- Keeps two windings apart in a motor's stator slot. There are 24 slots in each motor, so 36,000 pieces a year.
- Slot: lined with film. Between the liner's flanks it is 7.82 mm wide at radius 48.2, where this part lies, and it widens outward.
- Length: the iron is 60 mm long; the liner stands out 3 mm at each end.
- Windings: the outer one is already in place when this part is pushed in from the end; the inner one follows. 0.42 mm is left between them.
- Voltage between them: up to 460 V, alternating.
- The finished stator is dipped in varnish and baked.

What is needed is a thin, tough insulator that can be pushed along a slot over wires and then baked. Aramid paper does this: it is stiff enough to slide in, does not melt and soaks up varnish, which fixes it.

The strip is 0.25 mm thick, which fits the 0.42 mm between the windings. The peak of 460 V is 650 V, so it sees 650 / 0.25 = 2,600 V per millimetre, little for this paper.

Its width of 7.8 mm fills the slot from flank to flank, so no wire can slip past an edge. At 66 mm it is as long as the liner and parts the coils for 3 mm beyond the iron at each end.

A plain rectangle needs only a steel-rule die, which is cheap and quick enough for 36,000 a year.

CAD program (build123d, mm):

```python
"""Slot divider. Parts the two windings in a slot"""

import math
from build123d import *

STATOR_L = 60
SLOTS = 24
SLOT_R = (41, 53.3)
SLOT_W = 6.4
LINER_T = 0.2
LINER_CUFF = 3
DIVIDER_R = 48.2
DIVIDER_T = 0.25
VARNISH = 0.02
LINER_L, LINED = STATOR_L + 2 * LINER_CUFF, LINER_T + 2 * VARNISH
ON = (Align.CENTER, Align.CENTER, Align.MIN)


def tan(degrees):
    return math.tan(math.radians(degrees))


def slot_half(r, inset=0.0):
    """Half a slot's width at a radius; the teeth between the slots have parallel flanks."""
    return SLOT_W / 2 + (r - SLOT_R[0]) * tan(180 / SLOTS) - inset


r = DIVIDER_R
thick = DIVIDER_T

with BuildPart() as strip:
    Box(LINER_L, round(2 * slot_half(r, LINED) - 0.05, 1), thick, align=ON)

result = strip.part
```
